- Turns water jets into torque for a fan: 21 N m at 2,200 rpm. 60 a year.
- Datum: the shaft's shoulder, 25 mm across; distances run along the shaft from it.
- Shaft: 20 mm, with a 6 mm key 20 mm long from 1.5 to 21.5. It ends at 23.5, where a screw and 30 mm washer clamp the part.
- Three jets, each 7 mm wide, enter between 6 and 22, at a tangent to a 136 mm circle.
- Round them is a fixed ring with a 156.3 mm bore; its floor lies at 22.
- On the shoulder's side a fixed cover leaves 1 mm, and a bore of 158 mm from 0 to 6.
- The turning half of the shaft's face seal, 39 mm across, bears on the part's face at 0.
- Water must leave through the floor's 92 mm opening.
- Fire water, strained to 5 mm.

Water enters at the rim and must leave at the middle, so the vanes stand on one side of a disc and the other side is closed. The disc is 156 mm across and 6 mm thick. Sixteen curved vanes, 15 mm high, end 1 mm above the fixed floor and stop at a radius of about 51 mm. That leaves a free way in to the opening round a 36 mm hub.

The 21 N m on a 68 mm lever is about 100 N from each jet. On one vane 3.5 mm thick and some 28 mm long, that bends the root with roughly 14 MPa.

The blank is turned from 6061-T6, the vanes are milled and the keyway broached; 60 a year would not repay a casting tool. The key presses its groove with about 60 MPa. The hub is 24 mm long and stands 0.5 mm proud of the shaft, so the washer clamps it.

The model, in CadQuery:

```python
"""Runner. A disc with a ring of curved vanes that the jets strike.

The shaft's shoulder lies at z = 80; the brief's distances run from it toward z = 0.
"""

from math import cos, hypot, radians, sin
import cadquery as cq

CASING_U = (16, 80)
CASING_FLOOR = 52
COVER_U = (74, 104)
RUNNER_D = 156
RUNNER_VANES = 16


def polar(r, angle, about=(0, 0)):
    return (about[0] + r * cos(radians(angle)), about[1] + r * sin(radians(angle)))


KEYS = {6: (6, 3.5, 2.8), 8: (7, 4, 3.3)}  # DIN 6885 width: height, depth in the shaft, depth in the hub


def keyway(d, width, length):
    return cq.Workplane("XY").box(d / 2 + KEYS[width][2], width, length, centered=(False, True, False))


VANE_U, VANE_ROOT_R, RUNNER_HUB = (CASING_FLOOR + 7, COVER_U[0]), 53, 36


def runner_section(back):
    """Hub and disc, with the disc's rear face at back."""
    end, front = VANE_U[0] - 3, CASING_U[1]
    bore, hub, rim = 20 / 2, RUNNER_HUB / 2, RUNNER_D / 2
    return cq.Workplane("XZ").polyline([
        (bore, end + 0.5),
        (bore + 0.5, end),
        (hub - 0.5, end),
        (hub, end + 0.5),
        (hub, back),
        (rim, back),
        (rim, front),
        (bore + 0.3, front),
        (bore, front - 0.3),
    ]).close()


def vane(width=3.5):
    """One vane: a curved slot with round ends, its centre line an arc through three points."""
    tip, root = RUNNER_D / 2 - 2.2, VANE_ROOT_R
    x, y = polar(65, -6)
    cx, half = (tip + root) / 2, (tip - root) / 2
    cy = ((x - cx) ** 2 + y**2 - half**2) / (2 * y)
    r = hypot(half, cy)

    def side(radius):
        k = radius / r
        return (cx + half * k, cy - cy * k), (cx, cy - radius), (cx - half * k, cy - cy * k)

    outer_tip, outer_mid, outer_root = side(r + width / 2)
    inner_tip, inner_mid, inner_root = side(r - width / 2)
    return (
        cq.Workplane("XY", origin=(0, 0, VANE_U[0]))
        .moveTo(*outer_tip)
        .threePointArc(outer_mid, outer_root)
        .tangentArcPoint(inner_root, relative=False)
        .threePointArc(inner_mid, inner_tip)
        .tangentArcPoint(outer_tip, relative=False)
        .close()
        .extrude(VANE_U[1] - VANE_U[0])
    )


part = runner_section(VANE_U[1]).revolve(360, (0, 0, 0), (0, 1, 0))
blade = vane()
for k in range(RUNNER_VANES):
    part = part.union(blade.rotate((0, 0, 0), (0, 0, 1), k * 360 / RUNNER_VANES))
part = part.cut(keyway(20, 6, CASING_U[1]))

result = part
```
